This is the middle length of one long side wall in the welded base of a sheet router. Heights are above the floor; positions are from the panel's middle, to the right as seen from outside.

- Wall lengths join it flush at 620 mm on either side. Their outer face is upright from 92 to 160 mm, then leans out by 73 mm up to 540 mm, where a rail bar is welded on.
- Two fork tubes, 208 × 108 mm inside, end against the upright part of its inner face at ±390 mm, centred 157 mm high. Above the bend the wall leans away from them, by 11 mm at their top. Blades of 150 × 50 mm enter them.
- A cable tray, on brackets welded to the outer face, passes in front of the left fork opening. It lies 110 to 230 mm out from the upright face, with its underside 206 mm high.
- A 76.1 mm vacuum pipe passes square through the leaning face at +550 mm, 324 mm high.
- A flat bundle of lines, 93 × 11 mm, passes at +380 mm, 320 mm high, with edging 2 mm thick round it.
- Lifting the 1,375 kg machine puts 6.7 kN on this panel.
- 200 a year.

The wall needs one bend and four openings, so I laser-cut it flat from 5 mm S235 and bend it once, by 10.9°, on a wide die with a 16 mm radius.

The weakest level is at the fork openings, where 1,240 − 2 × 196 = 848 mm of width is left. There 6.7 kN / (848 × 5) is 1.6 MPa, so strength doesn't set the thickness.

The fork openings are 196 × 84 mm with 12 mm corners. They are smaller than the tube's bore, so a blade meets the rounded opening before the tube's edge. They run through the bend. The tubes are welded to the wall below the bend only; there the two sides alone, 2 × 49 mm with a 3 mm throat, bear a tube's 3.35 kN at 11 MPa.

The tray sets their height. Openings of 102 mm, centred on the tubes, would end at 208 mm, 2 mm above the tray's underside, and a blade that rises on this side would lift the machine by the tray. So both openings run from 106 to only 190 mm above the floor. The blade meets the wall 16 mm below the tray, and still has 34 mm of play in height.

The pipe hole is 77.3 mm, and is set 0.6 mm high so that the pipe lies on its lower edge for welding. The cable slot is 110 × 30 mm, which leaves 106 × 26 mm inside the edging. Between slot and pipe hole 76 mm of plate remains.

CAD program (FreeCAD, mm):

```python
"""Pocket panel far. Origin under the middle of its inner face, 92 mm above the floor; x to the right as seen from outside, y up, z outward."""

import math
import FreeCAD as App
import Part
from FreeCAD import Vector


def both(v, about=0):
    return (about - v, about + v)


BASE_L, BASE_Z, SIDE_T, PLATE = 3720, 92, 5, 6
RAIL_Y, SEAT_DEPTH = 800, 3  # the seat of each X rail and rack is milled into its bar after welding
BAND_Y = RAIL_Y + SEAT_DEPTH
BAND_Z = 540
SKIRT_Y, KINK_Z, KINK_R = 730, 160, 16
LEAN = math.atan2(BAND_Y - SKIRT_Y, BAND_Z - KINK_Z)
PANEL_L = BASE_L / 3  # each side is three butt-welded lengths, ground flush, to suit the brake
POCKET_X, POCKET_Z, POCKET, POCKET_R = 390, 148, (196, 84), 12  # centred 9 below the fork tubes, to end 16 below the cable tray
BED_L = 3048
BED_X = (BASE_L - BED_L) / 2
MANIFOLD_L = 1640
MANIFOLD_Z = 470
PIPE = (76.1, 3.6)
STUB_L = 60
OUTLET_ROOM = 1.2
OUTLET_X = BED_X - MANIFOLD_L / 2 - PLATE - STUB_L
OUTLET_RUN = (SKIRT_Y + (MANIFOLD_Z - KINK_Z) * math.tan(LEAN)) * math.cos(LEAN)
OUTLET_Z = MANIFOLD_Z - OUTLET_RUN * math.sin(LEAN)
CABLE_SLOT, CABLE_Z, CABLE_SLOT_X = (110, 30), 320, -380


def rounded_block(plane, x, y, size, r, z0, z1):
    """A block with rounded upright edges, centred on x, y of plane, from z0 to z1 along its normal."""
    w, h = size
    block = Part.makeBox(w, h, z1 - z0, Vector(x - w / 2, y - h / 2, z0))
    upright = [e for e in block.Edges if e.BoundBox.ZLength > (z1 - z0) / 2]
    return block.makeFillet(r, upright).transformed(plane.toMatrix())


pockets = both(POCKET_X)
slots = [-CABLE_SLOT_X]
outlets = [-OUTLET_X]

setback = KINK_R * math.tan(LEAN / 2)
skirt = KINK_Z - BASE_Z - setback
slope = (BAND_Z - KINK_Z) / math.cos(LEAN) - setback - SIDE_T * math.tan(LEAN)
up = lambda z: (z - KINK_Z) / math.cos(LEAN) - setback

# The bend runs about an axis along x, outside the sheet
end = -PANEL_L / 2
bend_z = SIDE_T + KINK_R


def on_bend(angle, r):
    return Vector(end, skirt + r * math.sin(angle), bend_z - r * math.cos(angle))


upright = App.Placement()
leaning = App.Placement(
    Vector(0, skirt + bend_z * math.sin(LEAN), bend_z * (1 - math.cos(LEAN))),
    App.Rotation(Vector(1, 0, 0), math.degrees(LEAN)),
)

# Section of the bent sheet, drawn at its left end
inner_foot, inner_top = Vector(end, 0, 0), leaning.multVec(Vector(end, slope, 0))
outer_foot, outer_top = Vector(end, 0, SIDE_T), leaning.multVec(Vector(end, slope, SIDE_T))
inner = [on_bend(a, bend_z) for a in (0, LEAN / 2, LEAN)]
outer = [on_bend(a, KINK_R) for a in (LEAN, LEAN / 2, 0)]
section = Part.Wire([
    Part.LineSegment(inner_foot, inner[0]).toShape(),
    Part.Arc(*inner).toShape(),
    Part.LineSegment(inner[2], inner_top).toShape(),
    Part.LineSegment(inner_top, outer_top).toShape(),
    Part.LineSegment(outer_top, outer[0]).toShape(),
    Part.Arc(*outer).toShape(),
    Part.LineSegment(outer[2], outer_foot).toShape(),
    Part.LineSegment(outer_foot, inner_foot).toShape(),
])
panel = Part.Face(section).extrude(Vector(PANEL_L, 0, 0))

for x in pockets:
    for plane, low, top in (
        (upright, POCKET_Z - POCKET[1] / 2 - BASE_Z, skirt + 2 * POCKET_R),
        (leaning, -2 * POCKET_R, up(POCKET_Z + POCKET[1] / 2)),
    ):
        panel = panel.cut(rounded_block(plane, x, (low + top) / 2, (POCKET[0], top - low), POCKET_R, -1, 19))
for x in outlets:
    # the pipe lies in the bottom of its hole
    hole = Part.makeCylinder((PIPE[0] + OUTLET_ROOM) / 2, SIDE_T + 2, Vector(x, up(OUTLET_Z) + OUTLET_ROOM / 2, -1))
    panel = panel.cut(hole.transformed(leaning.toMatrix()))
for x in slots:
    panel = panel.cut(rounded_block(leaning, x, up(CABLE_Z), CABLE_SLOT, 8, -1, SIDE_T + 1))

result = panel.removeSplitter()
Part.show(result)
```
